This part shows the station on a curved radio dial. It swings 19° to each side of straight ahead, driven by a gear, and only its tip may be seen. Datum: the pivot's axis at the floor's top face, front −y.

- Pivot: a fixed ABS post, 5.3 mm across. A circuit board above it starts at z 6.
- Gear: 30 teeth of module 0.8, shifted by −0.3, from z 0.4 to 3.4, with its centre at (−58.0, −35.4).
- Dial scale: at z 15 its back stands 93.1 mm from the pivot and leans back by 14.5°. A slot 2.4 mm high runs along it at that height.
- Stops: two 3 mm pegs, 70 mm from the pivot and 22.3° to each side of straight ahead.

The pointer is set to mid-scale when the gears are meshed, by a 2 mm pin through a hole in the floor, 60 mm straight ahead of the pivot. A 5 N push of the thumb presses the pointer on a peg with about 9 N. Indoors, no grease, 30,000 a year.

The gear's centre is 68 mm from the pivot, so the matching wheel has 68 × 2 / 0.8 − 30 = 140 teeth. A full wheel would be 114 mm across, yet the swing is only 38°. I keep 19 teeth, which span 49°, and open the web between them and the hub.

A flat arm, 5 mm wide at the pegs and 2.7 thick, runs forward under the board. At that width it meets the pegs just at 19°. From its end a blade rises to z 17, past the slot's upper edge, and follows the scale's lean at a 0.6 mm distance. It narrows to 1.4 mm for a fine reading.

The hub is 5.8 mm tall, so the board keeps it on its post with 0.2 mm to spare. A 2 mm hole in the arm takes a setting pin.

Everything is one acetal moulding, coloured red, that slides dry on the ABS post.

An arm 5 mm wide all along is too limber for its stops. With 63 mm of it free, 9 N at a peg bends it by 9 × 63³ / (3 × 2,800 × 28) = 9.6 mm, which lets the sector turn about 8° too far; its teeth run out after about 6°, so the gear slips and the setting is lost. So the arm widens evenly from 5 mm, at 66 mm from the pivot, to 12 mm where it joins the hub, 7 mm from the pivot; it bends by about 1.4 mm, or 1°, and the teeth stay in mesh.

CAD program (CadQuery, mm):

```python
"""Pointer. The red pointer on its arm, with the sector that the tuning gear drives; only its tip shows.

The pivot's axis is x = y = 0; the floor's top face, the brief's z 0, is at z = 4.5 here."""

from math import acos, atan2, cos, degrees, hypot, pi, radians, sin, sqrt, tan
import cadquery as cq

FINE_DRAFT = 0.6
PLAY = 0.2
BOSS = 5.2
SETTING_D = 2
BOTTOM = 2
BASE_WALL = 2.5
FLOOR = BOTTOM + BASE_WALL
DIAL_Y = 12
DIAL_R = 101.5
DIAL_LEAN = 14.5
SCALE_T = 1.2
SLOT_Z = 19.5
WHEEL_AT = (66.5, -38.4)
LOW_BOARD_Z = 10.5
POINTER_SETTING = 60
COARSE = 0.8
PINION_TEETH = 13
TUNING_TEETH = 30
POINTER_TEETH = 140
PINION_SHIFT = 0.3


def slope(angle):
    return tan(radians(angle))


def polar(r, angle):
    return (r * cos(radians(angle)), r * sin(radians(angle)))


def post(z, d, length, draft):
    """A round post or hole on the pivot's axis from z up, narrowing by its draft."""
    cone = cq.Solid.makeCone(d / 2, d / 2 - length * slope(draft), length, cq.Vector(0, 0, z))
    return cq.Workplane(obj=cone)


def gear(z, height, module, teeth, shift, count, hub):
    """A sector of `count` involute teeth, its middle on +x, that closes round a hub of that diameter."""
    pitch = module * teeth / 2
    base, root, tip = pitch * cos(radians(20)), pitch - module * (1.25 - shift), pitch + module * (0.9 + shift)
    involute = lambda r: degrees(sqrt((r / base) ** 2 - 1) - acos(base / r))
    thickness = module * (pi / 2 + 2 * shift * slope(20) - 0.1)
    half = lambda r: degrees(thickness / 2 / pitch) + involute(pitch) - involute(r)
    flank, step = (2 * root + tip) / 3, 360 / teeth
    end = step * (count - 1) / 2 + half(root)
    touch = end + degrees(acos(hub / 2 / root))

    outline = cq.Workplane("XY", origin=(0, 0, z)).moveTo(*polar(root, -end))
    for k in range(count):
        a = step * (k - (count - 1) / 2)
        if k:
            outline = outline.lineTo(*polar(root, a - half(root)))
        outline = (
            outline.threePointArc(polar(flank, a - half(flank)), polar(tip, a - half(tip)))
            .lineTo(*polar(tip, a + half(tip)))
            .threePointArc(polar(flank, a + half(flank)), polar(root, a + half(root)))
        )
    return (
        outline.lineTo(*polar(hub / 2, touch))
        .threePointArc(polar(hub / 2, 180), polar(hub / 2, -touch))
        .close()
        .extrude(height)
    )


def centres(teeth, other=PINION_TEETH):
    return COARSE * (teeth + other) / 2


SPINDLE_AT = (-WHEEL_AT[0], WHEEL_AT[1])
SPAN, REACH = hypot(SPINDLE_AT[0], SPINDLE_AT[1] - DIAL_Y), centres(POINTER_TEETH, TUNING_TEETH)
TUNER_ANGLE = degrees(
    atan2(SPINDLE_AT[1] - DIAL_Y, SPINDLE_AT[0])
    - acos((SPAN**2 + REACH**2 - centres(TUNING_TEETH) ** 2) / (2 * SPAN * REACH))
)


def dial_radius(z, inset=0):
    return DIAL_R - (z - BOTTOM) * slope(DIAL_LEAN) - inset / cos(radians(DIAL_LEAN))


z, t, rim = FLOOR + 0.3, 2.7, COARSE * POINTER_TEETH / 2 - 5
tip = lambda height: -dial_radius(height, BASE_WALL + SCALE_T + 0.6)

window = (
    cq.Workplane("XY", origin=(0, 0, z))
    .polyline([(14, -3), (rim * 0.94, -rim * 0.33), (rim, 0), (rim * 0.94, rim * 0.33), (14, 3)])
    .close()
    .extrude(t)
)
sector = (
    gear(z, t, COARSE, POINTER_TEETH, PINION_SHIFT, count=19, hub=9)
    .cut(window)
    .rotate((0, 0, 0), (0, 0, 1), TUNER_ANGLE)
)

# the arm widens toward the hub, so that a push against a peg can't bend the sector out of mesh
side = [(2.5, tip(z + t)), (2.5, -66), (6, -7), (4, 0)]
arm = (
    cq.Workplane("XY", origin=(0, 0, z))
    .polyline(side + [(-x, y) for x, y in side[::-1]])
    .close()
    .extrude(t)
)

top = SLOT_Z + 2
blade = [
    cq.Workplane("XY", origin=(0, (front + back) / 2, h)).rect(w, front - back).val()
    for w, back, front, h in (
        (1.8, tip(z + t), tip(top) + 2, z + t),
        (1.4, tip(top), tip(top) + 1.6, top),
    )
]

setting_hole = cq.Workplane("XY", origin=(0, -POINTER_SETTING, z)).circle(SETTING_D / 2).extrude(t)

result = (
    sector.union(arm)
    .union(post(FLOOR, 8.6, LOW_BOARD_Z - FLOOR - 0.2, FINE_DRAFT))
    .union(cq.Workplane(obj=cq.Solid.makeLoft(blade, True)))
    .cut(post(FLOOR, BOSS + 0.1 + PLAY, LOW_BOARD_Z - FLOOR, FINE_DRAFT))
    .cut(setting_hole)
)
```
